The folding spray arms of a helicopter, two per machine and 120 a year, each need an inner end that swings through 90° on an upright 5 mm stud and is held by clamping. From the stud's axis, the fork that receives it has a gap 12.3 mm high, closed by two walls at right angles, 10 mm from the axis, which stop the arm when spread and when folded; the fork's cheeks reach 14 mm out. The arm itself is a 20 mm aluminium tube starting 23 mm from the axis, and with its nozzle 324 mm out it loads the pivot with about 0.8 N m at 2 g, amid spray chemicals.

One piece has to be tongue, end stop and tube socket. Printed in PA12 powder it needs no tool, and the nylon suits the wet.

The tongue is 12 mm thick, so the fork closes by only 0.3 mm before it grips. Its inner end is half of a 19 mm disc, which turns clear of both walls. From the stud outward run flat flanks 20 mm apart. Each lies 10 mm from the axis, so one meets a wall when the arm is spread and the other when it is folded. The hole is 5.2 mm.

At the hole about 14 mm of width remains: 800 / (14 × 12² / 6) = 2.4 MPa in bending, which is low for nylon.

The socket starts 20 mm out, beyond the cheeks. It is 28 mm across and takes the tube 23 mm deep in a 20.3 mm bore, which leaves room for glue.

The model, in build123d:

```python
"""Arm root. The arm lies along +x."""

import math
from build123d import *

X = Vector(1, 0, 0)
Z = Vector(0, 0, 1)
BOND = 0.3  # play of a bonded tube in its sintered socket
LEAD_IN = 0.3
ARM_D = 20
TONGUE = 12


def sin(degrees):
    return math.sin(math.radians(degrees))


def tan(degrees):
    return math.tan(math.radians(degrees))


def outline(points):
    """A face through corners (x, y) or (x, y, radius)."""
    corners = []
    for k, point in enumerate(points):
        here, before, after = (Vector(*p[:2]) for p in (point, points[k - 1], points[(k + 1) % len(points)]))
        if len(point) == 2:
            corners.append([here])
            continue
        u, v = (before - here).normalized(), (after - here).normalized()
        half = u.get_angle(v) / 2
        reach = point[2] / tan(half)
        corners.append([here + u * reach, here + (u + v).normalized() * (point[2] / sin(half) - point[2]), here + v * reach])
    edges = [Edge.make_three_point_arc(*c) for c in corners if len(c) == 3]
    edges += [Edge.make_line(a[-1], b[0]) for a, b in zip(corners, corners[1:] + corners[:1]) if (a[-1] - b[0]).length > 1e-6]
    face = Face(Wire(edges))
    return face if face.normal_at().Z > 0 else -face


def oblong(x0, x1, y0, y1, radius=0):
    return outline([(x, y, radius)[: 3 if radius else 2] for x, y in ((x0, y0), (x1, y0), (x1, y1), (x0, y1))])


def turned(profile):
    """Revolves corners (radius, z) about z."""
    revolve(Plane.XZ * outline(profile), Axis.Z)


def pad(face, z0, z1, mode=Mode.ADD):
    extrude(Pos(0, 0, z0) * face, z1 - z0, dir=Z, mode=mode)


def block(x0, x1, y0, y1, z0, z1, mode=Mode.ADD):
    pad(oblong(x0, x1, y0, y1), z0, z1, mode)


def boss(d, at, way, length, mode=Mode.ADD):
    add(Solid.make_cylinder(d / 2, length, Plane(Vector(at), z_dir=way)), mode=mode)


def hole(d, at, way, depth):
    boss(d, at, way, depth, Mode.SUBTRACT)


def seat(d, at, way, depth):
    """A bore with a lead-in."""
    hole(d, at, way, depth)
    add(Solid.make_cone(d / 2 + LEAD_IN, d / 2, LEAD_IN, Plane(Vector(at), z_dir=way)), mode=Mode.SUBTRACT)


def ring(bore, outside, length, edge=0):
    """A tube, bush or washer that stands on z = 0."""
    a, b = bore / 2, outside / 2
    with BuildPart() as piece:
        turned([(a, 0), (b - edge, 0), (b, edge), (b, length - edge), (b - edge, length), (a, length)] if edge else [(a, 0), (b, 0), (b, length), (a, length)])
    return piece.part


with BuildPart() as root:
    add(Pos(0, 0, -TONGUE / 2) * ring(0, 19, TONGUE, 0.8))
    block(0, 21, -10, 10, -TONGUE / 2, TONGUE / 2)
    boss(28, (20, 0, 0), X, 26)
    seat(ARM_D + BOND, (46, 0, 0), -X, 23)
    hole(5.2, (0, 0, -10), Z, 20)

result = root.part
```
